- Job: grips small glass pieces by vacuum at the end of a robot's gripper.
- Datum: the fitting's hexagon face, 14 mm across flats, on the centre line.
- Fitting, from the datum: spigot 7 mm in diameter, 5 mm long; barb 8.3 mm in diameter, square back at 2.5 mm, ramped towards its end. The cup goes on by hand, seals there and comes off by hand.
- Air line: 2.5 mm bore.
- Work: a flat patch 14 mm across, up to 4 degrees out of square. It must rest steadily once gripped.
- Loads: 4.7 N of grip on clean, dry glass at 60 kPa of vacuum; 14 N straight pull without damage or slipping off; 1 N sideways.
- Room: 16 mm high, 18 mm between centres.
- Glass at up to 120 °C, no colour marks; nothing is painted or bonded afterwards.
- 50,000 a year.

The grip needs 4.7 / 0.06 = 78 mm², a 10 mm circle. A soft lip draws inward, so I make it 12 mm; flattened, it stays within 13 mm. Its cone is 1.7 mm deep, thin at the rim to seal and about 0.9 mm at the root to resist drawing in. A flat floor stops the work.

A 6.3 mm neck lets the head follow a slanted face. Round the 2.8 mm air hole it keeps 25 mm², so 14 N gives 0.56 MPa. Both ends are blended against tearing.

The 6.3 mm mouth seals by stretching 11% on the spigot. Its 2.3 mm collar drops behind the barb, into an 8.5 mm chamber. The 15 mm base backs the collar, and its 14 mm flat sits on the hexagon.

Unpigmented 60 Shore A silicone stands the heat. I compression mould it, with the outside split lengthwise to free the neck. Grip and hold on the barb need testing.

CAD program (CadQuery, mm):

```python
"""Cup."""

import cadquery as cq

HEIGHT = 14.5
BASE_D = 15
BASE_H = 8.5
FOOT_R = 0.5
SHOULDER_RISE = 1.5
SHOULDER_R = 1
NECK_D = 6.3
NECK_L = 1.8  # leaves the lip 0.9 thick at its root, against drawing inward under load
NECK_FOOT_R = 0.8
NECK_TOP_R = 0.5
LIP_D = 12
RIM_T = 0.35
RIM_LAND = 0.25
CONE_DEPTH = 1.7
FLOOR_D = 6
FLOOR_R = 0.5
HOLE_D = 2.8
SPIGOT_D = 7
SPIGOT_L = 5  # from the hexagon
BARB_D = 8.3
BARB_Z = 2.5  # from the hexagon to the barb's square back
MOUTH_D = SPIGOT_D - 0.7  # seals by its stretch of 11% on the spigot
COLLAR_L = BARB_Z - 0.2  # the longest collar still drops in behind the barb
COLLAR_R = 0.3  # lets the collar strip off its core without tearing
LEAD_IN = 0.5  # opens the mouth wider than the spigot's end
CHAMBER_D = BARB_D + 0.2
ROOF_Z = SPIGOT_L + 0.5  # clear of the spigot's end
SOCKET_R = 0.5
NECK_Z = BASE_H + SHOULDER_RISE
ROOT_Z = NECK_Z + NECK_L
RIM_Z = HEIGHT - RIM_T
FLOOR_Z = HEIGHT - CONE_DEPTH


def ring(part, d, z):
    """The round edge of diameter d at height z."""
    return part.edges("%CIRCLE").filter(lambda e: abs(2 * e.radius() - d) + abs(e.Center().z - z) < 0.01)


# Base, shoulder, neck and the back of the lip
cup = (
    cq.Workplane("XZ")
    .polyline([(0, 0), (BASE_D / 2, 0), (BASE_D / 2, BASE_H), (NECK_D / 2, NECK_Z), (NECK_D / 2, ROOT_Z),
               (LIP_D / 2, RIM_Z), (LIP_D / 2, HEIGHT), (0, HEIGHT)])
    .close()
    .revolve(360, (0, 0, 0), (0, 1, 0))
)
cup = ring(cup, BASE_D, 0).fillet(FOOT_R)
cup = ring(cup, BASE_D, BASE_H).fillet(SHOULDER_R)
cup = ring(cup, NECK_D, NECK_Z).fillet(NECK_FOOT_R)
cup = ring(cup, NECK_D, ROOT_Z).fillet(NECK_TOP_R)

# Sealing cone and floor
cone = (
    cq.Workplane("XZ")
    .polyline([(0, FLOOR_Z), (FLOOR_D / 2, FLOOR_Z), (LIP_D / 2 - RIM_LAND, HEIGHT), (0, HEIGHT)])
    .close()
    .revolve(360, (0, 0, 0), (0, 1, 0))
)
cup = cup.cut(cone)
cup = ring(cup, FLOOR_D, FLOOR_Z).fillet(FLOOR_R)

# Socket: the collar seals on the fitting's spigot, the chamber traps its barb
socket = (
    cq.Workplane("XZ")
    .polyline([(0, 0), (MOUTH_D / 2, 0), (MOUTH_D / 2, COLLAR_L), (CHAMBER_D / 2, COLLAR_L),
               (CHAMBER_D / 2, ROOF_Z), (0, ROOF_Z)])
    .close()
    .revolve(360, (0, 0, 0), (0, 1, 0))
)
cup = cup.cut(socket)
cup = ring(cup, CHAMBER_D, COLLAR_L).add(ring(cup, CHAMBER_D, ROOF_Z)).fillet(SOCKET_R)
cup = ring(cup, MOUTH_D, COLLAR_L).fillet(COLLAR_R)
cup = ring(cup, MOUTH_D, 0).chamfer(LEAD_IN)

# Vacuum hole from the floor to the chamber
hole = cq.Workplane("XY", origin=(0, 0, ROOF_Z)).circle(HOLE_D / 2).extrude(FLOOR_Z - ROOF_Z)
result = cup.cut(hole)
```
